Four of these rollers guide a welding carriage along a rail, so 1,200 are needed a year. Each runs on a half-round rib of aluminium with a radius of 4 mm. The rib's tip lies 10.5 mm from the roller's axis, and its centre is level with the roller's middle. Two sealed 6800 bearings (10 × 19 × 5 mm) carry the roller on a fixed stud, with their outer faces 18 mm apart and a spacer between their inner rings. The rib pushes with up to 350 N along the axis and 130 N toward it, at walking pace at most, among grinding dust and weld spatter, and nobody oils it.

The rib must be held in both directions, so the roller needs a groove that wraps it. I turn it from brass C360, which rolls dry on the aluminium rib and doesn't rust.

The groove's radius is 4.1 mm, 0.1 more than the rib's, so the rib doesn't jam in it. Its floor lies 10.5 mm from the axis, where the rib's tip is. The mouth widens to 10 mm at the rim. An outside diameter of 33 mm takes the flanks past the rib's centre, and 4 mm of rim remains on each side to bear the axial push.

The body is 18 mm long, with a bearing seat 5 mm deep in each end. The seats are bored to 18.99 mm for a light press fit. Between them a shoulder of 16 mm bore stops both outer rings and leaves 2.5 mm of brass under the groove. Groove, shoulder and one seat are cut in one set-up, so that they run true.

The part in FreeCAD (millimetres):

```python
"""Roller."""

import FreeCAD as App
import Part
from FreeCAD import Vector

EDGE = 0.4  # lead-in on shaft ends and bores
TIGHT = 0.01
RAIL_W = 40
RIB_R = 4
ROLLER_X = 30.5
ROLLER_D = 33
ROLLER_H = 18
GROOVE_R, GROOVE_MOUTH = RIB_R + 0.1, 5
GROOVE_CENTRE = ROLLER_X - RAIL_W / 2 + GROOVE_R
ROLLER_SEAT, ROLLER_SHOULDER = (19 - TIGHT, 5), 16  # a 6800 bearing at each end

middle, centre = ROLLER_H / 2, GROOVE_CENTRE
outer, shoulder = ROLLER_D / 2, ROLLER_SHOULDER / 2
seat, depth = ROLLER_SEAT[0] / 2, ROLLER_SEAT[1]

# (radius, z) from the groove's lower edge, through the bore, to its upper edge
points = [
    (centre, middle - GROOVE_R),
    (outer, middle - GROOVE_MOUTH),
    (outer, EDGE),
    (outer - EDGE, 0),
    (seat + EDGE, 0),
    (seat, EDGE),
    (seat, depth),
    (shoulder, depth),
    (shoulder, ROLLER_H - depth),
    (seat, ROLLER_H - depth),
    (seat, ROLLER_H - EDGE),
    (seat + EDGE, ROLLER_H),
    (outer - EDGE, ROLLER_H),
    (outer, ROLLER_H - EDGE),
    (outer, middle + GROOVE_MOUTH),
    (centre, middle + GROOVE_R),
]
line = Part.makePolygon([Vector(r, 0, z) for r, z in points])
groove = Part.Arc(
    Vector(centre, 0, middle + GROOVE_R),
    Vector(centre - GROOVE_R, 0, middle),
    Vector(centre, 0, middle - GROOVE_R),
).toShape()
profile = Part.Face(Part.Wire(line.Edges + [groove]))
roller = profile.revolve(Vector(0, 0, 0), Vector(0, 0, 1), 360)

result = roller
Part.show(result)
```
